- The side arm that joins a robot's forearm to its tilting wrist head and houses the gears of two axes.
- Datum: the wrist centre. x along the tilt axis, with this part on the -x side; y towards the forearm; z up.
- Forearm: flat joint at y = 178, with an 8 mm motor plate clamped between, ten M5 screws from this side: five at x = -36 (z = 0, ±27, ±54), five at x = -117.5 (z = 0, ±18, ±36). Two 4 mm dowels at x = -36, z = ±40.5.
- Tilt bearing: 126 mm outside, from x = -67 to -58.5 with its shim, fitted from outside. A 122 mm lip seal, 4 mm wide, sits on the head's side.
- Two pinion bearing packs, 35 mm across, from y = 178 to 72, at x = -77, z = 31 and x = -80.5, z = -31.
- A 148 mm round lid closes the outside at x = -97, with eight M5 on a 136 mm circle.
- The head sweeps all x > -53.3 within 59 mm of the tilt axis, x > -52.4 within 76 mm and x > -51 within 97 mm.
- Peak tilt torque: 340 Nm. 500 a year; low mass matters.

Three bores must keep their distances, or the gears run badly, so this should be one stiff block. It hangs at the far end of the arm, which makes it aluminium. At 500 a year a sand casting in A356 saves most of the chips that a milled billet would make.

The body is 48 mm thick, from x = -54 to -102, so the head turns past it with 0.7 mm to spare. On that side only the ring within 76 mm of the tilt axis is milled. Further out the neck keeps its cast skin, but there the head stays 3 mm away. Along the neck the 35 mm bores leave at least 4 mm of wall. At their inner ends the 150 mm recess for the lid comes closer: to about 3.5 mm at the upper bore and only 1 mm at the lower, over a spot a few millimetres long that the bearing's steel ring bridges. Between disc and joint the neck narrows to 105 mm high. There, with both bores taken out, its section modulus is about 46 cm³, and 340 Nm gives some 7 MPa.

Only the large tilt opening is cast in. The pinion bores are cut from solid metal, which needs no thin cores. It has a price: a casting is soundest at its skin, and pores gather in the middle of a thick neck, where the bores open them. So the foundry must feed and chill the neck, and each bore must be looked over for pores, above all at the 1 mm wall.

The joint end spreads into an 8 mm flange, with milled seats for the screw heads on both sides of the neck.

The model, in FreeCAD:

```python
"""Wrist case."""

import math
import FreeCAD as App
import Part
from FreeCAD import Vector

SNUG = 0.02
STOCK, DRAFT = 3, 1.5  # of the sand castings
LEAD = 0.8  # lead-in chamfer of seats
SHIM = 0.5  # as drawn: each shim is picked from 0.3 to 0.7 by measuring, to set a mesh or a preload, or to nip a stack of bearings by 0.05
MOUTH_FLAT = -30
WRIST_IN, WRIST_OUT, WRIST_FACE, WRIST_R, WRIST_END, WRIST_FLANGE = -54, -102, -97, 74, 178, 8
WRIST_NECK = [(20, 70, 0), (78, 51, 90), (172, 62, 0)]  # y, half height, radius
HYPOID_OFFSET = 31
HYPOID_X = (-77, -80.5)
J5_BEARING = (110, 126, 8)
PINION_BEARING = (15, 35, 11)
J5_SEAL = (114, 122, 4)
J5_BEARING_X = -59
WAYS = {"+X": ((1, 0, 0), (0, 1, 0)), "-X": ((-1, 0, 0), (0, 1, 0)), "+Y": ((0, 1, 0), (1, 0, 0)), "-Y": ((0, -1, 0), (1, 0, 0))}


def facing(way, x=0, y=0, z=0):
    """A frame at x, y, z whose own z points along that axis."""
    z_dir, x_dir = Vector(*WAYS[way][0]), Vector(*WAYS[way][1])
    return App.Placement(Vector(x, y, z), App.Rotation(x_dir, z_dir.cross(x_dir), z_dir, "ZXY"))


def up(z):
    return App.Placement(Vector(0, 0, z), App.Rotation())


GROUND = App.Placement()


def polar(r, angle):
    return r * math.cos(math.radians(angle)), r * math.sin(math.radians(angle))


def circle_of(d, count, start=0):
    return tuple(polar(d / 2, start + 360 * k / count) for k in range(count))


def sketch(points, at=GROUND):
    """A face from corners (x, y) or (x, y, radius)."""
    spots, ends, edges = [Vector(p[0], p[1], 0) for p in points], [], []
    for k, point in enumerate(points):
        here, radius = spots[k], point[2] if len(point) > 2 else 0
        if not radius:
            ends.append((here, None, here))
            continue
        a, b = (spots[k - 1] - here).normalize(), (spots[(k + 1) % len(spots)] - here).normalize()
        half = a.getAngle(b) / 2
        run = radius / math.tan(half)
        ends.append((here + a * run, here + (a + b).normalize() * (radius / math.sin(half) - radius), here + b * run))
    for before, (start, middle, end) in zip(ends[-1:] + ends, ends):
        if (start - before[2]).Length > 1e-6:
            edges.append(Part.LineSegment(before[2], start).toShape())
        if middle is not None:
            edges.append(Part.Arc(start, middle, end).toShape())
    return Part.Face(Part.Wire(edges)).transformed(at.toMatrix())


def prism(points, z0, z1, at=GROUND):
    """The sketch drawn out from z0 to z1."""
    return sketch(points, up(z0)).extrude(Vector(0, 0, z1 - z0)).transformed(at.toMatrix())


def spun(points, at=GROUND):
    """The section (r, z) turned about z."""
    return sketch(points, facing("-Y")).revolve(Vector(0, 0, 0), Vector(0, 0, 1), 360).transformed(at.toMatrix())


def seat(at, d, depth, lead=LEAD):
    r = d / 2
    return spun([(0, -depth), (r, -depth), (r, -lead), (r + lead, 0), (0, 0)], at)


def joint_outline():
    """The face where wrist, motor plate and forearm meet."""
    outer, middle = -124, (WRIST_IN + WRIST_OUT) / 2
    return [(MOUTH_FLAT, 62, 3), (MOUTH_FLAT - 14, 67, 20), (middle, 68, 200), (outer, 67, 18), (outer, -67, 18), (middle, -68, 200), (MOUTH_FLAT - 14, -67, 20), (MOUTH_FLAT, -62, 3)]


def wrist_outside():
    middle, face = (WRIST_IN + WRIST_OUT) / 2, WRIST_END - WRIST_FLANGE
    neck = [(y, -z, r) for y, z, r in WRIST_NECK] + WRIST_NECK[::-1]

    # half of the neck, with draft from the parting plane
    width = WRIST_IN - middle
    root = sketch(neck).OuterWire
    tip = root.makeOffset2D(-width * math.tan(math.radians(DRAFT + 0.5)), join=2).Wires[0]
    half = Part.makeLoft([root, tip.translated(Vector(0, 0, width))], True, True)
    half = half.transformed(facing("+X", middle).toMatrix())
    half = half.makeFillet(8, [e for e in half.Edges if e.BoundBox.XMin > WRIST_IN - 0.1 and 25 < e.CenterOfMass.y < 168])
    case = half.fuse(half.mirror(Vector(middle, 0, 0), Vector(1, 0, 0)))

    # flange, rounded into the neck
    flange = prism(joint_outline(), face - 5, WRIST_END + 4, facing("+Y")).common(
        prism([(-128, face - 1.6), (middle, face - 3), (-28, face - 1.6), (-28, WRIST_END + 1.6), (middle, WRIST_END + 3), (-128, WRIST_END + 1.6)], -80, 80))
    case = case.fuse(flange)
    rim = []
    for e in case.Edges:
        box = e.BoundBox
        if (face - 4 < box.YMin and box.YMax < face - 0.5 and WRIST_OUT - 1 < box.XMin and box.XMax < WRIST_IN + 1
                and -64 < box.ZMin and box.ZMax < 64):
            rim.append(e)
    case = case.makeFillet(3, rim)

    # drum around the J5 axis
    return case.fuse(spun([(0, WRIST_FACE - 2), (WRIST_R, WRIST_FACE - 2), (WRIST_R + 0.8, middle), (WRIST_R, WRIST_IN + 2, 4), (0, WRIST_IN + 2)], facing("+X")))


PINION_BEARING_Z = (50.5, 61.5, 133.5, 144.5)
PINION_END = PINION_BEARING_Z[-1] + PINION_BEARING[2]
PINION_DEPTH = PINION_END - PINION_BEARING_Z[0] + 2 * SHIM
SCREW_SEAT_Y = WRIST_END - WRIST_FLANGE - 16
ALONG_Y = Vector(0, 1, 0)

case = wrist_outside()

# faces and bores first, then the holes
cuts = [
    # cover face and J5 bearing seat
    Part.makeCylinder(WRIST_R + 1, 6, Vector(WRIST_FACE, 0, 0), Vector(-1, 0, 0)),
    seat(facing("-X", WRIST_FACE), J5_BEARING[1] - SNUG, J5_BEARING_X + SHIM - WRIST_FACE),
    # outer screw seats
    Part.makeBox(13, 16, 160, Vector(-124.5, SCREW_SEAT_Y, -80)),
    # head side and J5 seal seat
    Part.makeCylinder(WRIST_R + 2, STOCK, Vector(WRIST_IN, 0, 0), Vector(1, 0, 0)),
    seat(facing("+X", WRIST_IN), J5_SEAL[1], 5, 0.4),
    # inner screw seats
    Part.makeBox(13, 16, 160, Vector(-42, SCREW_SEAT_Y, -80)),
    # joint face
    Part.makeBox(116, STOCK + 1, 160, Vector(-134, WRIST_END, -80)),
]
holes = []
for x, side in zip(HYPOID_X, (1, -1)):
    z = side * HYPOID_OFFSET
    # pinion bearing seat
    cuts.append(seat(facing("+Y", x, WRIST_END, z), PINION_BEARING[1], PINION_DEPTH, 0.5))
    # hypoid way
    holes.append(Part.makeCylinder(19.5 / 2, 28, Vector(x, WRIST_END - PINION_DEPTH - 28, z), ALONG_Y))

# wrist cover: M5, 14 deep
core, deep = 4.2, 15.6
for y, z in circle_of(136, 8):
    holes.append(spun([(0, -deep - 0.3 * core), (core / 2, -deep), (core / 2, -14), (2.5, -14), (2.5, 0.5), (0, 0.5)], facing("-X", WRIST_FACE, y, -z)))

# wrist joint: clearance holes for M5
for x, z in (*((-36, 27 * k) for k in range(-2, 3)), *((-117.5, 18 * k) for k in range(-2, 3))):
    holes.append(Part.makeCylinder(5.5 / 2, 9, Vector(x, WRIST_END - 8.5, z), ALONG_Y))

# wrist joint: dowels
for z in (-40.5, 40.5):
    holes.append(Part.makeCylinder(4.02 / 2, 6, Vector(-36, WRIST_END - 5.5, z), ALONG_Y))

for cut in cuts:
    case = case.cut(cut)
case = case.cut(holes)

result = case.removeSplitter()
Part.show(result)
```
